Upper half of a walking toy robot's left foot; a sole closes it from below.

Datum: the floor under the ankle; "out" is away from the other foot.
- The sole meets it at height 11, on an outline about 50 mm wide, from 44.6 mm ahead to 32.8 mm behind. Two 2.3 × 8 mm screws come up, 17.3 mm either side and 6 mm ahead; their heads seat 2.3 mm below the joint. Round them the sole has recesses in the joint, 4.8 mm wide and 0.8 mm deep, for spigots on this shell.
- The sole's cheeks, 7.7 to 10.1 mm either side, hold 2 mm axles in notches open at the top: height 6, at 27 ahead and 24.5 behind. Pawl pivots, also 2 mm: height 9, at 35.5 ahead and 16 behind. All must stay in, and the toy, about 300 g, stands on the axles.
- A lever and a link rise from pins at height 24, at 0 and 12 mm ahead, and swing 10.5° each way. They lie between 7.8 mm inboard and about the middle. The shell goes on from above, over both: the lever's upper end is 13 mm wide and reaches 3.5 mm out.
- The leg's cuff ends at height 32.4 beside the ankle; from there its edge rises at 23° to the front and 1.5° to the back. Inside, it spans about 17 mm inboard to 13 mm out. No finger may get under it.
- An ornament's two 2.4 mm pegs enter the toe 4 mm either side, at height 17.
- 20 N upward on the toe.
- 100,000 a year.

This shell has three jobs besides its looks: it keeps the axles in, keeps fingers out, and holds on at the toe. It is white ABS with a 1.2 mm wall, from a mould with one side core for the ornament's holes.

**Axles.** Ribs hang from the roof over each notch and stop 0.15 mm above the axles and pawl pivots. The sole's parts can then be dropped in from above, with no clips. The ribs also bear the toy's weight, about 3 N.

**Fingers.** A dome rises to height 38.6 over the ankle, about 6 mm above the cuff's low edge, with roughly 1 mm to the cuff at each side. A stepped slot in it is wide enough for lever and link at both ends of their swing, and for the lever's upper end as the shell goes on.

The slot breaks out through the dome's front above height 36. When the leg leans back, the cuff's front edge lifts to about 42.6 and bares that end. If the slot were 6.6 mm wide there, the gap, about 6 mm high, would take a small fingertip and shut on it at the next step. So ahead of 16.3 mm the slot narrows to 3.6 mm, from 8.6 to 5 mm inboard. The link's front edge, 2 mm thick, still clears. At this step the dome's edge lies 2.3 mm ahead of the cuff's and 3.6 mm below it, which leaves √(2.3² + 3.6²) = 4.3 mm between them. The thickest rod that enters past the step's corner is 2 × (3.6 + 4.3 − √(2 × 3.6 × 4.3)) = 4.7 mm, so the gap takes no 5 mm fingertip. The cuff's front edge also comes down to within 1 mm of the instep, so try on a sample that it pushes a fingertip clear.

**Toe.** 20 N at 44 mm ahead pries the shell about its heel. The two screws together hold 20 × (44 + 33)/(6 + 33) = 39.5 N, or about 20 N each. They thread 6.5 mm into 4.8 mm bosses.

The roof slopes down to the heel, and each flank has a panel raised by 0.6 mm.

The part in CadQuery (millimetres):

```python
"""Left foot."""

import cadquery as cq
import math

LIMB_WALL = 1.2
DRAFT = 1.5  # degrees, on outer walls
CORE_DRAFT = 0.6  # degrees, on ribs, bosses and bores
FIT = 0.1  # play of the ornament's pegs in their holes
PILOT_D = 1.85
BOSS_D = 4.8
SPIGOT = 0.8
TRIM_PEG_D = 2.4
SEAM_Z = 11
FOOT = [(SEAM_Z, -25.4, 25.4, -45, 33, .8, 0), (16, -25.1, 25.1, -44.2, 32.6, .8, .05), (21, -24, 24, -41.5, 31.3, .8, .11), (25.5, -22, 22, -36.5, 29, .8, .16),
        (29, -19.5, 19.5, -29, 25.5, .8, .2), (31.4, -16.4, 16.4, -20, 20, .8, .22)]
ANKLE_DOME = [(29.5, -15.9, 12.3, -19.8, 17, .68, .22), (35, -15.7, 12, -16.8, 15.3, .67, .22), (38.6, -15, 11.2, -13.5, 12.7, .67, .22)]  # keeps fingers from under the cuff
ANKLE_SLOT = [(-8.6, -18, 1), (-5, -18, 1), (-5, -16.3, .2), (-2, -16.3, 1), (-2, -7.4, 1), (4.3, -7.4, 1), (4.3, 7.4, 1), (-8.6, 7.4, 1)]  # its front end takes only the link's thin edge, and no fingertip
TOE_PEG, INSTEP_X, FOOT_SCREW = (4, 17), 10.5, (17.3, -6)
FOOT_DIMPLE, FOOT_DIMPLE_D, FLANK_Y, FLANK_TOP, FLANK_RISE = (-14.3, -33), 3.6, (-28, -10), 21, 0.6
WHEEL_D = 12
TOE_Y = -27
HEEL_Y = 24.5
PAWL_PIVOT = (-8.5, 3)
CHEEK_X = 7.7
CHEEK_T = 2.4
PIN_D = 2
NOTCH = PIN_D + 0.3  # for an axle or a pawl


def lean(depth, angle=DRAFT):
    return abs(depth) * math.tan(math.radians(angle))


def drafted(x, y, width, height, start, end, angle=DRAFT):
    """A block from z = start to end that narrows by the draft angle, or widens if that is negative."""
    inset = lean(end - start, angle)
    return (
        cq.Workplane("XY", origin=(x, y, start))
        .rect(width, height)
        .workplane(offset=end - start)
        .rect(width - 2 * inset, height - 2 * inset)
        .loft(ruled=True)
    )


def turned(profile, at):
    """The profile (radius, height above the seam) revolved about the vertical through at."""
    return cq.Workplane("XZ", origin=(*at, SEAM_Z)).polyline(profile).close().revolve(360, (0, 0), (0, 1))


def post(at, d, start, end, angle):
    """A round of diameter d at z = start that narrows toward end by the draft angle, or widens if that is negative."""
    return cq.Workplane(obj=cq.Solid.makeCone(d / 2, d / 2 - lean(end - start, angle), end - start, cq.Vector(*at, start)))


def arch(a, b, rise, fullness):
    """Half a section from a to b. Fullness 0.55 is an ellipse and 1 nearly square."""
    middle, half = (a + b) * 0.5, (b - a) * 0.5
    pull = 6 * fullness
    return cq.Edge.makeSpline([a, middle + rise, b], tangents=[rise * pull, half * pull, rise * -pull], parameters=[0, .5, 1], scale=False)


def evened(rows, count):
    """Rows at even steps, on curves that pass through the given ones and never overshoot them."""
    steps = [math.hypot(b[0] - a[0], max(abs(v - u) for u, v in zip(a[1:], b[1:]))) for a, b in zip(rows, rows[1:])]
    rates = [[(v - u) / h for u, v in zip(a, b)] for a, b, h in zip(rows, rows[1:], steps)]
    slopes = [rates[0], *([2 * p * q / (p + q) if p * q > 0 else 0 for p, q in zip(a, b)] for a, b in zip(rates, rates[1:])), rates[-1]]
    run, out = [sum(steps[:k]) for k in range(len(steps) + 1)], []
    for i in range(count):
        s = i * run[-1] / (count - 1)
        k = min(sum(r <= s for r in run), len(steps)) - 1
        t, h = (s - run[k]) / steps[k], steps[k]
        out.append([(1 + 2 * t) * (1 - t) ** 2 * a + t * (1 - t) ** 2 * h * p + t * t * (3 - 2 * t) * b + t * t * (t - 1) * h * q for a, b, p, q in zip(rows[k], rows[k + 1], slopes[k], slopes[k + 1])])
    return out


def stations(rows, inward, inset, count, first, last):
    """Even rows from first to last on the surface that lies inset below the given one; inward is the sign of each size."""
    fine = evened(rows, 300)
    places = [row[0] for row in fine]

    def size(s, column):
        k = min(max(sum(place <= s for place in places), 1), len(fine) - 1)
        return fine[k - 1][column] + (fine[k][column] - fine[k - 1][column]) * (s - places[k - 1]) / (places[k] - places[k - 1])

    def moved(s, column, sign):
        if not sign:
            return size(s, column)
        tries = [sign * size(s + inset * math.sin(math.radians(a)), column) + inset * math.cos(math.radians(a)) for a in range(-85, 86, 5)]
        return sign * (max(tries) if inset > 0 else min(tries))

    spots = [first + (row[0] - places[0]) * (last - first) / (places[-1] - places[0]) for row in evened(rows, count)]
    return [(s, *(moved(s, k + 1, sign) for k, sign in enumerate(inward))) for s in spots]


def pebble(rows, inset=0, ends=(-1, 1), count=9):
    """A rounded body through contours (height, u from, u to, v from, v to, fullness, slope along v). ends: 1 closes that end with a wall, -1 lets the room run out."""
    wires = []
    for height, u0, u1, v0, v1, fullness, slope in stations(rows, (1, -1, 1, -1, 0, 0), inset, count, rows[0][0] + ends[0] * inset, rows[-1][0] - ends[1] * inset):
        v = (v0 + v1) / 2
        a, b = cq.Vector(u0, v, height - slope * v), cq.Vector(u1, v, height - slope * v)
        rise = cq.Vector(0, 1, -slope) * ((v1 - v0) / 2)
        wires.append(cq.Wire.assembleEdges([arch(a, b, rise, fullness), arch(b, a, rise * -1, fullness)]))
    return cq.Workplane(obj=cq.Solid.makeLoft(wires))


def both_sides(place):
    x, y = place
    return [(x, y), (-x, y)]


def foot_body(inset=0):
    """Its room ends short of the heel, where the slope would thin the wall."""
    rows = [(z, x0, x1, toe, heel - 2 * slope * inset, fullness, slope) for z, x0, x1, toe, heel, fullness, slope in FOOT]
    return pebble(rows, inset, count=12)


def ankle_dome(inset=0):
    return pebble(ANKLE_DOME, inset, count=6)


def crease_outline(spread=0):
    """A slanting groove on the instep, widened by spread on every side."""
    side, shift = spread * math.hypot(1, 1 / 7), spread / 7
    return [
        (INSTEP_X - 1 - shift - side, -17 + spread),
        (INSTEP_X + .2 - shift + side, -17 + spread),
        (INSTEP_X + 2.2 + shift + side, -31 - spread),
        (INSTEP_X + 1 + shift - side, -31 - spread),
    ]


AXLE_TOP, PAWL_TOP = WHEEL_D / 2 + NOTCH / 2, WHEEL_D / 2 + PAWL_PIVOT[1] + NOTCH / 2

screws = both_sides(FOOT_SCREW)
body = foot_body()

room = foot_body(LIMB_WALL).union(ankle_dome(LIMB_WALL))
for at in screws:
    room = room.cut(post(at, BOSS_D, SEAM_Z - 3, SEAM_Z + 45, -CORE_DRAFT))

reach = pebble([(4, *FOOT[0][1:]), *FOOT[1:]], LIMB_WALL / 2, count=14).union(ankle_dome(LIMB_WALL / 2))

# they close the sole's notches over axles and pawls
keeper_x = CHEEK_X + CHEEK_T / 2
keepers = (
    drafted(keeper_x, TOE_Y, 1.3, 4.6, AXLE_TOP, 38, -CORE_DRAFT)
    .union(drafted(keeper_x, TOE_Y + PAWL_PIVOT[0], 1, 3.4, PAWL_TOP, 38, -CORE_DRAFT))
    .union(drafted(keeper_x, HEEL_Y, 1.3, 4.6, AXLE_TOP, 38, -CORE_DRAFT))
    .union(drafted(keeper_x, HEEL_Y + PAWL_PIVOT[0], 1, 3.4, PAWL_TOP, 38, -CORE_DRAFT))
    .mirror("YZ", union=True)
    .intersect(reach)
)

creases = (
    cq.Workplane("XY", origin=(0, 0, 26))
    .polyline(crease_outline())
    .close()
    .workplane(offset=12)
    .polyline(crease_outline(lean(12)))
    .close()
    .loft(ruled=True)
    .mirror("YZ", union=True)
    .union(post(FOOT_DIMPLE, FOOT_DIMPLE_D, 24, 38, -DRAFT))
    .cut(body.translate((0, 0, -.35)))
)

# a raised panel on each side
flanks = (
    drafted(25, sum(FLANK_Y) / 2, 10, FLANK_Y[1] - FLANK_Y[0], SEAM_Z, FLANK_TOP)
    .mirror("YZ", union=True)
    .intersect(pebble(FOOT, -FLANK_RISE, ends=(1, 1), count=12))
)

ankle_slot = cq.Workplane("XY", origin=(0, 0, 27)).polyline([(x, y) for x, y, r in ANKLE_SLOT]).close().extrude(17)
for x, y, r in ANKLE_SLOT:
    ankle_slot = ankle_slot.edges(cq.selectors.NearestToPointSelector((x, y, 35.5))).fillet(r)

toe_holes = cq.Workplane("XZ", origin=(0, -40, 0)).pushPoints(both_sides(TOE_PEG)).circle((TRIM_PEG_D + FIT) / 2).extrude(7)

part = (
    body.cut(creases)
    .union(flanks)
    .union(ankle_dome())
    .cut(room)
    .cut(ankle_slot)
    .cut(toe_holes)
    .cut(cq.Workplane("XY", origin=(0, 0, SEAM_Z)).rect(600, 600).extrude(-150))
)

# spigots at the seam, and drafted pilots with a lead-in, of diameter PILOT_D at 3 mm from the mouth
spigot = [(0, 0), (BOSS_D / 2 - .08, 0), (BOSS_D / 2 - .1, -(SPIGOT - .3)), (BOSS_D / 2 - .4, -SPIGOT), (0, -SPIGOT)]
pilot_r = PILOT_D / 2 + lean(3, CORE_DRAFT)
pilot = [(0, -SPIGOT), (pilot_r + .2, -SPIGOT), (pilot_r, -SPIGOT + .2), (pilot_r - lean(17 + SPIGOT, CORE_DRAFT), 17), (0, 17)]
for at in screws:
    part = part.union(turned(spigot, at)).cut(turned(pilot, at))

result = part.union(keepers)
```
